- Driven wheel of a light indoor robot car; 4,000 a year.
- Shaft: plastic, 5.4 mm round with two flats 3.7 apart, standing 9 mm out of the gearbox's face. Its end has a pilot hole for a 2.2 mm self-tapping screw.
- Tyre: rubber, 62 outside and 8 wide. Unstretched, its bore is 52.2, with a groove 54.8 across and 2 wide round the middle. It should sit stretched by 1.6 on the diameter.
- The chassis edge stands 0.5 mm further out than the gearbox's face. The tyre must clear it by at least 3 mm.
- Drive: 0.067 N m at stall.
- Radial load: 2 N when driving, up to 40 N when someone presses on the car.
- Pupils fit the tyre and wheel by hand.

At 4,000 a year a simple two-plate mould pays, and ABS is stiff enough for these loads. The mould parts at the wheel's middle plane, where the tyre's groove needs a ridge. The ridge is 56.4 across on a 53.8 seat, and the tyre hides the gate and the parting line round the rim. The rim leans 1° to either side for release.

Five spokes, 4 thick, join rim and hub. A slot splits each into two legs of 1.5, close to the 1.7 rim wall beside the ridge, so the two cool at a similar rate. If one spoke took all 40 N it would see 40/(2 × 1.5 × 4) = 3.3 MPa.

The boss reaches 7 mm over the shaft, with 0.15 of play on round and flats, and stops 2 mm short of the gearbox. A 2.7 floor takes the centre screw's head. The tyre's inner face ends up 5.3 from the gearbox and 4.8 from the chassis edge.

CAD program (CadQuery, mm):

```python
"""Wheel. Parted on z = 0; the outer face is toward +z."""

import math
import cadquery as cq

WHEEL_W = 8
RIM_BORE, RIM_SEAT, RIM_RIDGE, RIDGE_W = 50.4, 53.8, 56.4, 2
SPOKES, SPOKE_W, SPOKE_SLOT, SPOKE_SLOT_R = 5, 5.2, 2.2, (11.5, 23.7)
HUB_D, HUB_FACE, HUB_BACK, SPOKE_BACK = 19, 2.4, -0.8, -1.6
HUB_HOLE, HUB_HOLE_R, HUB_HOLE_ANGLE, HUB_POCKET = 2.6, 6.6, -16, 2
BOSS_D, BOSS_END = 8.6, -7.3
BORE_FLOOR, BORE_PLAY, WHEEL_SCREW_HOLE = -0.3, 0.15, 2.4
DRAFT, WEB_R, SPOKE_R = 1, 1, 0.5
SHAFT_D = 5.4
SHAFT_FLAT = 3.7


def lean(height):
    """How far a moulded wall leans in over this height."""
    return abs(height) * math.tan(math.radians(DRAFT))


half, ridge, bore, seat = WHEEL_W / 2, RIDGE_W / 2, RIM_BORE / 2, RIM_SEAT / 2
web_t = HUB_FACE - SPOKE_BACK
back = cq.Workplane("XY", origin=(0, 0, SPOKE_BACK))

# Web: hub, spokes and a ring that sinks into the rim
web = back.circle(seat - 0.4).circle(bore + 0.2).extrude(web_t)
web = web.union(back.circle(HUB_D / 2).extrude(web_t))
spoke = back.box(bore + 0.6, SPOKE_W, web_t, centered=(False, True, False))
for i in range(SPOKES):
    web = web.union(spoke.rotate((0, 0, 0), (0, 0, 1), i * 360 / SPOKES))
web = (
    web.edges("|Z")
    .filter(lambda e: math.hypot(e.Center().x, e.Center().y) < bore + 0.5)
    .fillet(WEB_R)
)
slots = (
    back.polarArray(sum(SPOKE_SLOT_R) / 2, 0, 360, SPOKES)
    .slot2D(SPOKE_SLOT_R[1] - SPOKE_SLOT_R[0], SPOKE_SLOT)
    .extrude(web_t)
)
web = (
    web.cut(slots)
    .faces(">Z")
    .edges()
    .filter(lambda e: e.geomType() == "LINE" or e.radius() < bore + 0.5)
    .fillet(SPOKE_R)
)

# Rim
upper = [
    (RIM_RIDGE / 2, 0),
    (RIM_RIDGE / 2 - lean(ridge), ridge),
    (seat, ridge),
    (seat - lean(half - ridge), half),
    (bore + lean(half), half),
    (bore, 0),
]
lower = [(x, -z) for x, z in reversed(upper[1:-1])]
rim = cq.Workplane("XZ").polyline(upper + lower).close().revolve(360, (0, 0, 0), (0, 1, 0))

# Hub recess and shaft boss
recess = cq.Workplane("XY", origin=(0, 0, HUB_BACK)).circle(HUB_D / 2 - 1.3).extrude(-2)
boss = cq.Solid.makeCone(
    BOSS_D / 2,
    BOSS_D / 2 - lean(BOSS_END),
    HUB_BACK - BOSS_END,
    pnt=cq.Vector(0, 0, HUB_BACK),
    dir=cq.Vector(0, 0, -1),
)
wheel = (
    web.union(rim)
    .cut(recess)
    .union(cq.Workplane(obj=boss))
    .edges("%CIRCLE")
    .filter(lambda e: abs(e.Center().z - HUB_BACK) < 0.01)
    .fillet(WEB_R / 2)
)

# TT motor shaft, 5.4 with flats 3.7 apart
floor = cq.Workplane("XY", origin=(0, 0, BORE_FLOOR))
seat_for_shaft = (
    floor.circle((SHAFT_D + BORE_PLAY) / 2)
    .extrude(BOSS_END - BORE_FLOOR)
    .intersect(floor.rect(SHAFT_FLAT + BORE_PLAY, SHAFT_D + 1).extrude(BOSS_END - BORE_FLOOR))
)
wheel = (
    wheel.cut(seat_for_shaft)
    .faces("<Z")
    .edges()
    .filter(lambda e: e.geomType() == "LINE" or e.radius() < SHAFT_D / 2 + BORE_PLAY)
    .chamfer(0.4)
)

# Screw hole, hub holes and hub pockets
screw_hole = cq.Workplane("XY").circle(WHEEL_SCREW_HOLE / 2).extrude(WHEEL_W / 2, both=True)
hub_holes = (
    cq.Workplane("XY")
    .polarArray(HUB_HOLE_R, HUB_HOLE_ANGLE, 360, 2)
    .circle(HUB_HOLE / 2)
    .extrude(WHEEL_W / 2, both=True)
)
hub_pockets = (
    cq.Workplane("XY")
    .polarArray(HUB_HOLE_R, HUB_HOLE_ANGLE + 90, 360, 2)
    .circle(HUB_POCKET / 2)
    .extrude(-WHEEL_W)
)

result = wheel.cut(screw_hole).cut(hub_holes).cut(hub_pockets)
```
